- Covers the lower left side and rear corner of a cleaning robot, beside the scrub discs. Comes off to clean the pump strainer behind it.
- Datum: centre plane, floor, and the front bumper's rear edge; distances are left (as seen from the front), up and rearward.
- Steel rail: outer face 337 mm left. M4 threads 215 mm up at 331, 466 and 586 mm rearward, and one 283 mm up at 431 mm.
- The bumper moves 10 mm rearward when struck.
- The scrub deck's guards reach 340 mm left.
- At the rear, the squeegee's linkage sweeps a space up to 200 mm from centre and 240 mm high.
- The rear post's foot reaches 100 mm from centre.
- Above the cover's top edge stand the front shell, with a 1 mm gap, and the water tank, which at that height reaches 328 mm left and 847 mm rearward.
- Splashes of detergent; knocks from trolleys.
- Straight-opening mould, no side cores.
- 2,000 a year.

This is a long, curved cover that wraps round a corner, so it is injection moulded, in ABS with a 3.5 mm wall.

It starts 12 mm behind the bumper, 2 mm more than the bumper's travel, and ends 104 mm from the centre, just clear of the post's foot. A gap of 10 mm would leave nothing over at full travel, while the screws' play and the cover's growth when warm can take up about 1 mm. Beside the discs its lower edge comes down to 72 mm above the floor. Toward the tail it rises to about 170 mm, and an arch 205 mm from the centre and 252 mm high lets the squeegee's linkage swing.

At each fixing a round well, about 4 to 9 mm deep with a flat 18 mm floor, brings the wall in to the rail, or at the front to a bracket. The screws then pull on a solid seat and don't bend the cover, and the heads of the lower four lie below the surface where trolleys pass.

The front end must take knocks too, and it reaches 319 mm ahead of the rail's first screw. Held only there and reckoned as a beam, it would bend in by about 20 mm under a push of only 100 N, and the narrow top edge near that screw would bear about 40 MPa, close to the yield of ABS. So a fifth well and M4 screw hold it 70 mm rearward and 170 mm up. Only 58 mm then stand free, and the same push bends the front edge in by about 20 × (58/319)² = 0.7 mm, at about 40 × 58/319 = 7 MPa.

This screw's hole is a slot 7 mm long. Between it and the rail's first screw the cover grows by about 0.6 mm more than the steel when it warms by 30 °C, and a round hole would leave only 0.25 mm to either side.

The bracket is asked of the chassis's designer: 4 mm steel, welded to the frame's side rail, with a flat face 25 mm square that stands 328 mm left and has the M4 thread in its middle. It must stay below 210 mm up where the cover's top ledge passes over it.

The mould opens sideways, along the wells. A ledge turns inward along the top and would have no draft that way, so the part lies tilted by 1.5° in the mould.

The part in CadQuery (millimetres):

```python
"""Skirt left. x = 0 is the centre plane, and this part lies at -x; y points rearward, with the bumper's rear edge at y = -371; z = 0 is the floor."""

import math
import cadquery as cq

CLEARANCE = {3: 3.4, 4: 4.5, 5: 5.5, 6: 6.6, 8: 9}  # screw size: through hole
SHELL_WALL = 3.5
NOSE_Y, NOSE_Z, WAIST_SLOPE = -535, 163, 14.5
BASE_ROWS = [  # height at the nose, slope, nose y, half width at the front corner, the hip and the tail, tail y
    (40, 0, -562, 334, 354, 353, 512), (135, 4, -559, 331, 352, 349, 508), (149, WAIST_SLOPE, -556, 316, 348, 325, 490), (NOSE_Z, WAIST_SLOPE, -540, 299, 338, 320, 485)]
BUMPER_REAR_Y = -361  # the bumper's rear edge after its full travel of 10 mm
SKIRT_GAP = 2  # left over at full travel, for the screws' play and the cover's growth when warm
SKIRT_FOOT = [(-400, 126), (-235, 130, 30), (-175, 72, 30), (215, 72, 30), (285, 168, 40), (540, 172)]
SKIRT_LEDGE = [(266, 150), (288, 270), (290, 385), (303, 392), (334, 535, 100), (309, 1049, 176)]  # its inner edge, in the waist plane
SKIRT_RAIL_X = 337
SKIRT_END_X = 104
SKIRT_ARCH = (205, 252, 25)
SKIRT_SCREWS, SKIRT_LATCH = [(-40, 215), (95, 215), (215, 215)], (60, 283)
SKIRT_BRACKET_X, SKIRT_BRACKET_SCREW, SKIRT_SLOT_L = 328, (-301, 170), 7  # holds the front end; the slot lets the cover grow
SKIRT_PANEL, SKIRT_PANEL_H = [(-150, 50), (190, 50), (160, 186, 20), (-120, 186, 20)], 2  # a raised field beside the discs


def front(y):
    """Workplane across the machine: (x, z), facing forward."""
    return cq.Workplane("XZ", origin=(0, y, 0))


def side(x):
    """Workplane along the machine: (y, z), facing +x."""
    return cq.Workplane("YZ", origin=(x, 0, 0))


def sloped(y, z, degrees):
    """Workplane through (0, y, z) that rises toward the rear."""
    a = math.radians(degrees)
    return cq.Workplane(cq.Plane((0, y, z), (1, 0, 0), (0, -math.sin(a), math.cos(a))))


def tan(degrees):
    return math.tan(math.radians(degrees))


def both_sides(half):
    """The corners of a symmetric outline from those on the +x side."""
    return [*half, *((-c[0], *c[1:]) for c in reversed(half) if c[0])]


def outline(workplane, corners, inset=0):
    """A closed wire through counterclockwise corners (u, v) or (u, v, radius), with every side moved inward by inset."""
    points, turns = [cq.Vector(c[0], c[1]) for c in corners], []
    for k, point in enumerate(points):
        a = (point - points[k - 1]).normalized()
        b = (points[(k + 1) % len(points)] - point).normalized()
        left_a, left_b = cq.Vector(-a.y, a.x), cq.Vector(-b.y, b.x)
        point = point + (left_a + left_b) * (inset / (1 + a.dot(b)))
        turn = math.atan2(a.cross(b).z, a.dot(b))
        if len(corners[k]) < 3:
            turns.append([point])
            continue
        radius = math.copysign(max(corners[k][2] - math.copysign(1, turn) * inset, 0.5), turn)
        reach = radius * math.tan(turn / 2)
        centre = point - a * reach + left_a * radius
        turns.append([point - a * reach, centre + (point - centre).normalized() * abs(radius), point + b * reach])
    path = workplane.moveTo(turns[0][0].x, turns[0][0].y)
    for k, turn in enumerate(turns):
        if k:
            path = path.lineTo(turn[0].x, turn[0].y)
        if len(turn) == 3:
            path = path.threePointArc(turn[1], turn[2])
    return path.close()


def loft(sections):
    return cq.Workplane(obj=cq.Solid.makeLoft([s.val() for s in sections], True))


def base_body(wall):
    sections = []
    for k, (z, slope, nose, corner, hip, tail, rear) in enumerate(BASE_ROWS):
        stretch = 1 / math.cos(math.radians(slope))
        plan = [(0, nose, 1500), (corner, nose + 32, 125), (hip, -60, 1500), (tail, rear - 4, 180), (0, rear, 3000)]
        sink, inset = wall * (0, 0, 0.4, 1)[k], wall * (1, 1, 1, 0.5)[k]
        corners = both_sides([(x, (y - NOSE_Y) * stretch, r) for x, y, r in plan])
        sections.append(outline(sloped(NOSE_Y, z, slope).workplane(offset=-sink), corners, inset))
    return loft(sections)


def skirt_body(wall):
    length, inset = 22, wall / 2 - 8
    field = loft([
        outline(side(SKIRT_RAIL_X), SKIRT_PANEL, inset),
        outline(side(SKIRT_RAIL_X + length), SKIRT_PANEL, inset + length * tan(30)),
    ])
    body = base_body(wall).union(base_body(wall - SKIRT_PANEL_H).intersect(field))

    seats = [(SKIRT_RAIL_X, y, z) for y, z in (*SKIRT_SCREWS, SKIRT_LATCH)] + [(SKIRT_BRACKET_X, *SKIRT_BRACKET_SCREW)]
    radius, depth = 9 + wall, 30
    for x, y, z in seats:
        well = cq.Solid.makeCone(
            radius, radius + depth * tan(3), depth,
            cq.Vector(x + SHELL_WALL - wall, y, z), cq.Vector(1, 0, 0),
        )
        body = body.cut(cq.Workplane(obj=well))
    return body


def skirt_limits():
    start = BUMPER_REAR_Y + SKIRT_GAP
    corners = [(start, SKIRT_FOOT[0][1]), *SKIRT_FOOT[1:], (540, 500), (start + 5, 500)]
    return outline(side(SKIRT_END_X), corners).extrude(400)


def make_skirt_right():
    arch_x, arch_z, arch_r = SKIRT_ARCH
    arch = outline(front(400), [(0, 100), (arch_x, 100), (arch_x, arch_z, arch_r), (0, arch_z)]).extrude(-200)
    ledge = outline(sloped(NOSE_Y, NOSE_Z, WAIST_SLOPE).workplane(offset=-8), both_sides(SKIRT_LEDGE)).extrude(20)
    screws = side(400).pushPoints([*SKIRT_SCREWS, SKIRT_LATCH]).circle(CLEARANCE[4] / 2).extrude(-70)
    slot = (
        side(400)
        .center(*SKIRT_BRACKET_SCREW)
        .rect(SKIRT_SLOT_L, CLEARANCE[4])
        .extrude(-80)
        .edges("|X")
        .fillet(2)
    )
    return (
        skirt_body(0)
        .intersect(skirt_limits())
        .cut(skirt_body(SHELL_WALL))
        .cut(arch)
        .cut(ledge)
        .cut(screws)
        .cut(slot)
    )


result = make_skirt_right().mirror("YZ")
```
